Between the right boom of a small drone and the fin beside it there is a wedge-shaped gap. The part wanted here fills it, so that two screws can pull fin and boom together, and it brings a cable across.

- Datum: the boom's axis, midway between the screws; x forward, y toward the fin, z up.
- Boom: 22 mm tube with a 16 x 9 mm slot at x = 0 on the fin's side. The slot's edges are sharp.
- Fin: outer face about 25 mm from the axis at its thickest, leaning 16 degrees from upright with its top toward the boom.
- Two M3 screws along y at x = -20 and 20. Each crosses the boom in a 5 mm sleeve, 22 mm long, which takes the clamping in the tube's place and bears on this part.
- An in-line cable socket, 9.8 x 6 x 10 mm, is already on its cable when this part is fitted, and is then glued into it with its mouth toward the fin. The servo's plug, 7.8 x 4.5 mm, enters there and needs room where it stands out, by 2.5 mm.
- Load: 8 N upward from the tail in a hard landing, plus the screws' clamping.
- Outdoors; 100 a year.

One face has to fit a round tube and the other a leaning aerofoil. Sintered PA12 takes both surfaces directly, where milling would need several set-ups.

The block is 80 mm long and 20 mm high, nearly the boom's width, so that it seats on about 108 degrees of the tube. A round seat alone could still turn about the boom's axis; the two screws and the collar in the slot prevent that. The fin's face is cut to the aerofoil with 0.05 mm of clearance. Two 3.4 mm holes pass the screws.

At the boom's slot a collar of 15.7 x 8.7 mm enters the tube. It locates the block and keeps the wires off the sharp edge. The opening through it is 10.1 x 6.3 mm, so the block slides over the finished socket and nobody has to solder at the aircraft.

A pocket 30 mm long and 16 mm high on the fin's side takes the servo's plug, and a second pocket behind it removes material that carries nothing.

The model, in CadQuery:

```python
"""Tail block right."""

from math import cos, pi, radians, sin
import cadquery as cq

PLAY = 0.3
SEAT_GAP = 0.05
M3_CLEAR = 3.4
TAIL_SOCKET = (9.8, 6, 10)
TRAILING_EDGE = 1.0
KEEL_Z, KEEL_R, V_ANGLE, V_LENGTH, BEND_R, FIN_ANGLE, FIN_LENGTH = -140, 110, 30, 128, 50, 74, 175
TAIL_LEGS = [(KEEL_R * radians(V_ANGLE), KEEL_R), (V_LENGTH, 0), (BEND_R * radians(FIN_ANGLE - V_ANGLE), BEND_R), (FIN_LENGTH, 0)]
TAIL_HALF = sum(length for length, _ in TAIL_LEGS)
TAIL_ROWS = [(0, -473, -574), (245, -473, -571), (TAIL_HALF, -540, -581)]
TAIL_BLENDS = (20, 25)
TAIL_FOIL = 0.13
TAIL_SCREWS, FIN_INSERT_Y = (-496, -536), 201.5
TAIL_CABLE_X, TAIL_SLOT = sum(TAIL_SCREWS) / 2, (16, 9)  # the loom's finished socket passes this slot of the boom
TAIL_POCKETS = (((-531, -501), 208), ((-560, -541), 217))
SLEEVE_D = 5
TAIL_BLOCK_X = (-564, -484)
TAIL_BLOCK_H = 20
BOOM_Y, BOOM_D, BOOM_WALL = 230, 22, 1
SLOT_R = 3.5


def plate(xs, height, radius, ys):
    """A block with its edges along y rounded, centred on z = 0."""
    return (
        cq.Workplane("XZ", origin=(sum(xs) / 2, ys[0], 0))
        .rect(xs[1] - xs[0], height)
        .extrude(ys[0] - ys[1])
        .edges("|Y")
        .fillet(radius)
    )


def around(middle, size):
    return (middle - size / 2, middle + size / 2)


def blended(rows, s, blends):
    """The row at s, on straight lines with rounded corners."""
    out = []
    for column in range(1, len(rows[0])):
        value, last = rows[0][column], 0
        for a, b, w in zip(rows, rows[1:], blends):
            slope, d = (b[column] - a[column]) / (b[0] - a[0]), s - a[0]
            ramp = d if d >= w else (d * d + w * w) / (2 * w) if a[0] == 0 else max(d + w, 0) ** 2 / (4 * w)
            value, last = value + (slope - last) * ramp, slope
        out.append(value)
    return out


def foil_height(u, chord, thick):
    """Half the height of a symmetric NACA four-digit section at share u."""
    return 5 * thick * chord * (0.2969 * u**0.5 - 0.126 * u - 0.3516 * u**2 + 0.2843 * u**3 - 0.1036 * u**4) + TRAILING_EDGE / 2 * u


def foil_wire(plane, chord, thick):
    def line(shares, side):
        return [plane.toWorldCoords((-u * chord, side * foil_height(u, chord, thick))) for u in shares]

    spread = [1 - cos(k * pi / 24) for k in range(13)]
    points = line(spread[::-1], 1) + line(spread[1:], -1)
    skin = cq.Edge.makeSpline(points, parameters=list(range(len(points))))
    return cq.Wire.assembleEdges([skin, cq.Edge.makeLine(points[-1], points[0])])


def tail_plane(s):
    """The plane of the tail's section at length s from the keel, with its origin at the leading edge, and the chord."""
    y, z, angle, left = 0, KEEL_Z, 0, s
    for length, radius in TAIL_LEGS:
        run = min(left, length)
        left -= run
        if radius:
            end = angle + run / radius
            y, z, angle = y + radius * (sin(end) - sin(angle)), z - radius * (cos(end) - cos(angle)), end
        else:
            y, z = y + run * cos(angle), z + run * sin(angle)
    lead, trail = blended(TAIL_ROWS, s, TAIL_BLENDS)
    return cq.Plane((lead, y, z), (1, 0, 0), (0, -cos(angle), -sin(angle))), lead - trail


def tail_body(s0, s1, steps):
    return cq.Solid.makeLoft([foil_wire(*tail_plane(s0 + (s1 - s0) * k / steps), TAIL_FOIL) for k in range(steps + 1)])


def make_tail_block_left():
    piece = plate(TAIL_BLOCK_X, TAIL_BLOCK_H, 5, (FIN_INSERT_Y - 4, BOOM_Y - 6.5))

    fin = TAIL_HALF - FIN_LENGTH
    piece = piece.cut(tail_body(fin, fin + 70, 7).moved(cq.Location((0, SEAT_GAP, 0))))
    piece = piece.cut(cq.Workplane(tail_plane(fin)[0]).workplane(offset=-80).center(-40, 10).rect(120, 20).extrude(90))

    boom = cq.Workplane("YZ", origin=(TAIL_CABLE_X, BOOM_Y, 0)).circle(BOOM_D / 2).extrude(100, both=True)
    piece = piece.cut(boom)

    # lines the boom's slot
    lining = plate(
        around(TAIL_CABLE_X, TAIL_SLOT[0] - PLAY),
        TAIL_SLOT[1] - PLAY,
        SLOT_R - PLAY / 2,
        around(BOOM_Y - BOOM_D / 2 + BOOM_WALL, 3.5),
    )
    piece = piece.union(lining)

    # it slides on over the socket
    socket = (
        cq.Workplane("XZ", origin=(TAIL_CABLE_X, BOOM_Y, 0))
        .rect(TAIL_SOCKET[0] + PLAY, TAIL_SOCKET[1] + PLAY)
        .extrude(BOOM_Y - FIN_INSERT_Y + 5)
    )
    piece = piece.cut(socket)

    for xs, y in TAIL_POCKETS:  # the front one takes the elevator servo's plug
        piece = piece.cut(plate(xs, TAIL_BLOCK_H - 4, 3, (FIN_INSERT_Y - 5, y)))

    screws = cq.Workplane("XZ", origin=(0, BOOM_Y, 0)).pushPoints([(x, 0) for x in TAIL_SCREWS])
    piece = piece.cut(screws.circle(M3_CLEAR / 2).extrude(40))
    piece = piece.cut(screws.circle((SLEEVE_D + PLAY) / 2).extrude(BOOM_D / 2))

    return piece.translate((-TAIL_CABLE_X, -BOOM_Y, 0))


result = make_tail_block_left().mirror("XZ")
```
